On the rod side of a 40 mm bore cylinder that tilts a subsea wrist, a head must close the barrel, let the oil in and hold the rod's gland; heights are from the barrel's end face, outward. Four M6 screws on a 66 mm circle, at 45° to the port's direction, pull it onto the barrel, and the piston stops 9 mm inside. The rod is 22 mm; the bronze gland has a 40 mm nose that starts at 15.5 mm and seals with an O-ring at 19.5 mm, then an M48 × 1.5 thread, and a 56 mm collar that seats at 44 mm. One G1/8 hose fitting enters from the side. The reliefs open at 8 MPa, the supply can reach 21 MPa, the cylinder works in sea water, and we build 12 a year.

Rod, gland and barrel have to line up, so the gland's bore and thread and the 30 mm oil way are turned in one chucking. The head is then turned round and clocked on that way to 0.02 mm before the spigot is cut, since the spigot centres it in the barrel. The material is S355 bar, painted.

An 80 mm round, milled to a 60 mm square, keeps metal round the four M6 threads in its corners and gives the fitting a flat face. If the piston is driven against the head at 21 MPa, 26 kN falls on four screws: 6.6 kN each, or about 330 MPa, which A4-80 screws stand.

The spigot enters the barrel by 9 mm, carries an O-ring and stops the piston. Inside it a 30 mm way leaves 4 mm of oil all round the rod. The port opens into that way 9 mm above the barrel's end, so the piston can't close it and its seal passes no hole.

Above it the bore steps to 40 mm for the gland's O-ring. A relief groove then gives the M48 thread a clean start.

The model, in CadQuery:

```python
"""Pitch head. z counts from the cylinder's anchor pin: the barrel's end face is at z = 324, and outward is up."""

import math
import cadquery as cq

RUN = 0.06
G18 = (9.73, 0.907, 7)

bore = 40
block = 80  # over the corners of cap and flanges
flats = (30, 30)  # from the axis: front and back, sides
head = (324, 368)
spigot = 9  # of cap and head, in the barrel; the piston stops on them
screws = (6, 11, 33, 45)  # of each flange: diameter, depth of thread, radius, angle in a quarter
oil_way = (30, 339)  # in the head: diameter, z
port_z = 333
thread = (48, 1.5, 348)  # diameter, pitch, z
chamfer = 1

COARSE = {6: 1}
TAP_DRILL = {6: 5}
POINT = math.tan(math.radians(20))  # height of a 140 degree drill point to its radius


def o_ring_groove(sealed, z, cord):
    """A groove on a shaft for an O-ring squeezed by a fifth."""
    return (sealed - 1.6 * cord, z - 0.68 * cord, z + 0.68 * cord)


def tapped_hole(size, depth):
    """A blind tapped hole, going up from the origin."""
    core, deep = TAP_DRILL[size], depth + 2 * COARSE[size]
    return (
        cq.Workplane("XZ")
        .polyline([
            (0, 0),
            (size / 2, 0),
            (size / 2, depth),
            (core / 2, depth),
            (core / 2, deep),
            (0, deep + core / 2 * POINT),
        ])
        .close()
        .revolve(360, (0, 0, 0), (0, 1, 0))
    )


def cylinder_head():
    """It goes on after the piston, whose seal so passes no port."""
    d, pitch, z = thread
    relief = z + 2 * pitch
    start = head[0] - spigot
    groove_d, groove_z0, groove_z1 = o_ring_groove(bore, head[0] - spigot / 2, 2.5)
    r_spigot, r_block = (bore - RUN) / 2, block / 2
    r_oil, r_bore, r_thread, r_relief = oil_way[0] / 2, bore / 2, d / 2, (d + 0.5) / 2

    # Half the section, up the outside and back down the bore
    section = [
        (r_spigot - chamfer, start),
        (r_spigot, start + chamfer),
        (r_spigot, groove_z0),
        (groove_d / 2, groove_z0),
        (groove_d / 2, groove_z1),
        (r_spigot, groove_z1),
        (r_spigot, head[0]),
        (r_block - chamfer, head[0]),
        (r_block, head[0] + chamfer),
        (r_block, head[1] - chamfer),
        (r_block - chamfer, head[1]),
        (r_thread + chamfer, head[1]),
        (r_thread, head[1] - chamfer),
        (r_thread, relief),
        (r_relief, relief),
        (r_relief, z - 1),
        (r_bore + chamfer, z - 1),
        (r_bore, z - 1 - chamfer),
        (r_bore, oil_way[1]),
        (r_oil + chamfer, oil_way[1]),
        (r_oil, oil_way[1] - chamfer),
        (r_oil, start + chamfer),
        (r_oil + chamfer, start),
    ]
    part = cq.Workplane("XZ").polyline(section).close().revolve(360, (0, 0, 0), (0, 1, 0))

    # The four flats
    part = part.intersect(cq.Workplane("XY").rect(2 * flats[0], 2 * flats[1]).extrude(head[1]))

    # The port, in the flat and through to the bore
    port = (
        cq.Workplane("YZ", origin=(-flats[0], 0, port_z))
        .circle(G18[0] / 2)
        .extrude(flats[0] - r_oil + 1.5)
    )
    part = part.cut(port)

    # Flange screws
    size, depth, radius, angle = screws
    hole = tapped_hole(size, depth).val()
    holes = (
        cq.Workplane("XY", origin=(0, 0, head[0]))
        .polarArray(radius, angle, 360, 4)
        .eachpoint(lambda loc: hole.moved(loc), useLocalCoordinates=True)
    )
    return part.cut(holes)


result = cylinder_head()
```
